Between the two links of a corkscrew's fulcrum sits a small spring that swings the lower link inward, over the bottle's lip. Please design it.

Datum: the hinge rivet, 2.8 mm thick. The lower link's ears leave 5.4 mm between them along the rivet. Its bridge, 3.6 to 7.6 mm from the axis, is pushed from beneath. The other reaction comes from the upper link's web, whose end lies 0.6 mm from the axis and whose underside is 3.6 mm above it.

The lower link moves through 47.5°, from its inward stop, 7.5° inward of in line with the upper link, to fully out. At the stop the bridge's underside is parallel to the web, 2.4 mm above the axis. We want at least 5 N mm left at the stop, and no more than 30 N mm fully out, because a thumb holds it there. The thumb also touches this area, so no wire end may prick it. Damp, wine, 5,000 bottles. Quantity: 300,000 a year.

A torsion spring fits round the rivet and needs no fixing of its own. I choose 0.6 mm hard 301 stainless wire, coiled and stress-relieved.

The coil has a mean radius of 1.9 mm, so its bore is 3.2 mm and stays clear of the rivet as it winds up. It has 4.83 turns at 0.65 mm pitch, 3.7 mm long in the 5.4 mm space.

The rate is about 190,000 × 0.0064 / 61 = 20 N mm per radian. Fitted with the links in line, the spring is wound up 30°. That leaves 22.5° at the inward stop, about 8 N mm, and 70° fully out, about 24 N mm. The model shows the spring as fitted with the links in line. It must be coiled to its free shape: 4.75 turns of 1.93 mm mean radius, with the legs at 90° to each other instead of the 120° drawn.

One leg is 5.5 mm long and reaches under the bridge. The other is 4.1 mm long and lies behind the web. Beyond that the wire is bent along the rivet as a 2.6 mm toe, which turns the cut end away from the thumb.

The model, in FreeCAD:

```python
"""Knee spring as fitted with the links in line, wound up 30°; this is not its free shape.

The rivet's axis is z, up is +x to within 5°, and the bridge lies toward -y.
"""

import math

import FreeCAD as App
import Part
from FreeCAD import Vector

KNEE_WIRE = 0.6
KNEE_COIL_R = 1.9
KNEE_PITCH = 0.65
KNEE_WRAP = 4 * 360 + 300
BRIDGE_LEG, WEB_LEG, TOE_L, TOE_R = 5.5, 4.1, 2.6, 1.2  # a toe turns the wire's end away from the thumb


def knee_spring_line():
    """The wire's centre line: the leg under the bridge, the coil, and the leg behind the web."""
    height = KNEE_PITCH * KNEE_WRAP / 360
    coil = Part.makeHelix(KNEE_PITCH, height, KNEE_COIL_R).translated(Vector(0, 0, -height / 2))
    edge = coil.Edges[0]
    start, end = edge.valueAt(edge.FirstParameter), edge.valueAt(edge.LastParameter)
    along = edge.tangentAt(edge.LastParameter)
    down = Vector(0, 0, -1)
    heel = end + along * WEB_LEG
    bridge_leg = Part.makePolygon([start - edge.tangentAt(edge.FirstParameter) * BRIDGE_LEG, start])

    half_turn = along.getAngle(down) / 2
    setback = TOE_R * math.tan(half_turn)
    inward = (down - along).normalize()
    bend_start = heel - along * setback
    bend_mid = heel + inward * (TOE_R / math.cos(half_turn) - TOE_R)
    bend_end = heel + down * setback
    web_leg = Part.Wire([
        Part.LineSegment(end, bend_start).toShape(),
        Part.Arc(bend_start, bend_mid, bend_end).toShape(),
        Part.LineSegment(bend_end, heel + down * TOE_L).toShape(),
    ])
    return bridge_leg, coil, web_leg


def sweep_wire(path, frenet=False):
    """The round wire along one piece of the centre line."""
    edge = path.Edges[0]
    first = edge.FirstParameter
    circle = Part.Circle(edge.valueAt(first), edge.tangentAt(first), KNEE_WIRE / 2)
    return path.makePipeShell([Part.Wire(circle.toShape())], True, frenet)


bridge_leg, coil, web_leg = knee_spring_line()
result = sweep_wire(bridge_leg).fuse(sweep_wire(coil, frenet=True)).fuse(sweep_wire(web_leg))
Part.show(result)
```
